An arm under a lift head swings electrodes over a ring of beakers. This part carries the arm and joins it to the drive wheel above. Heights are from the top of the head's base, which is 16 mm thick.
- Two 6902 bearings (15 x 28 x 7) fill -14 to -7 and -3 to 4, with a spacer between the inner rings. The opening below them is 24 mm across.
- The drive wheel sits on the upper inner ring. Its hub is 10 high, with a 12 mm bore and a seat for a 4 x 4 x 8 key; an M4 screw and washer clamp it.
- The arm's top is at -16.5. It has a recess 32 mm across and 7 deep, and three M4 screws from below on a 12 mm radius, at 60, 180 and 300 degrees from the line to the arm's outer end. The wheel's key lies on that line.
- 30 N acts downward 123 mm from the axis. Peak torque is 1.4 N·m.
- Acid vapour and splashes reach it from below.
- 600 a year.

Everything is round about one axis, so the part is turned from stainless bar, which the vapour calls for.

From below, a flange 32 mm across and 7 thick fills the arm's recess and centres it; three M4 threads draw the arm up. An 18.4 mm collar passes the opening and ends at -14, under the lower bearing's inner ring. The 15 mm journal stops at 3.7, which is 0.3 below the upper ring's face. The wheel therefore presses on the ring and not on the shaft's shoulder, and one M4 screw in the top clamps wheel, rings and spacer against the collar. The 12 mm seat likewise ends 0.3 short of the hub.

The load bends the journal with 30 N x 0.123 m = 3.7 N·m. Over 331 mm³ that is 11 MPa. A key carries the 1.4 N·m, so the drive doesn't rely on the clamp.

The part in build123d (millimetres):

```python
"""Swing shaft."""

import math
from build123d import *

SWING_Z = 297  # top of the swing base
PITCH = {3: 0.5, 4: 0.7, 5: 0.8, 6: 1, 8: 1.25}
CORE = {3: 2.5, 4: 3.3, 5: 4.2, 6: 5, 8: 6.8}
LEAD_IN = 0.4


def polar(radius, *angles):
    return [(radius * math.cos(math.radians(a)), radius * math.sin(math.radians(a))) for a in angles]


LIP = 2
SWING_BASE_T = 16
SWING_BEARING = (15, 28, 7)
SWING_BOSS_H = 4
SHAFT_FLANGE, SHAFT_SEAT, SHAFT_KEY, SHAFT_HOLES = (16, 7), (12, 13.7), (4, 8, 8.7), polar(12, 60, 180, 300)
ARM_TOP = SWING_Z - SWING_BASE_T - 0.5
DOWN = (Align.CENTER, Align.CENTER, Align.MAX)
SUBTRACT = Mode.SUBTRACT


def outline(points, plane=Plane.XY):
    """A flat face through the points; a third number rounds that corner."""
    face = Face(Wire.make_polygon([p[:2] for p in points]))
    for x, y, radius in (p for p in points if len(p) > 2):
        face = face.fillet_2d(radius, [min(face.vertices(), key=lambda v: math.dist((v.X, v.Y), (x, y)))])
    return (face if face.normal_at().Z > 0 else -face).moved(plane.location)


def turned(points):
    """Revolves a section of (radius, z) about z."""
    revolve(outline(points, Plane.XZ), Axis.Z)


def on(points, z, up=1):
    """Places on a level face that looks up (1) or down (-1)."""
    return [Plane((x, y, z), (1, 0, 0), (0, 0, up)).location for x, y in points]


def drilled(places, d, depth):
    with Locations(*places):
        Cylinder(d / 2, depth, align=DOWN, mode=SUBTRACT)


def tapped(places, size, depth):
    """A blind thread; the drill goes three pitches deeper."""
    drilled(places, size, depth)
    drilled(places, CORE[size], depth + 3 * PITCH[size])


def slot(x, y, length, width, angle=0):
    with BuildSketch() as shape:
        with Locations((x, y)):
            SlotOverall(length, width, rotation=angle)
    return shape.sketch.face()


def key_seat(radius, key):
    """DIN 6885 A seat on the shaft's +x side."""
    extrude(key_floor(radius, key), key[0], dir=(1, 0, 0), mode=SUBTRACT)


def key_floor(radius, key):
    width, length, middle = key
    return slot(0, middle, length, width, 90).moved(Plane.YZ.offset(radius - key_depth(width)).location)


def key_depth(width):
    return width / 2 + 0.5


top, shoulder, c = ARM_TOP - SWING_Z, SWING_BOSS_H - 0.3, LEAD_IN
flange, low, r, seat, end = SHAFT_FLANGE[0] - 0.02, top - SHAFT_FLANGE[1], SWING_BEARING[0] / 2, SHAFT_SEAT[0] / 2 - 0.01, SHAFT_SEAT[1]
with BuildPart() as shaft:
    turned([(0, low), (flange - c, low), (flange, low + c), (flange, top), (9.2, top), (9.2, LIP - SWING_BASE_T), (r, LIP - SWING_BASE_T), (r, shoulder - c), (r - c, shoulder), (seat, shoulder),
            (seat, end - c), (seat - c, end), (0, end)])
    key_seat(SHAFT_SEAT[0] / 2, SHAFT_KEY)
    drilled(on(SHAFT_HOLES, top), 4, SHAFT_FLANGE[1])
    tapped(on([(0, 0)], end), 4, 9)

result = shaft.part
```
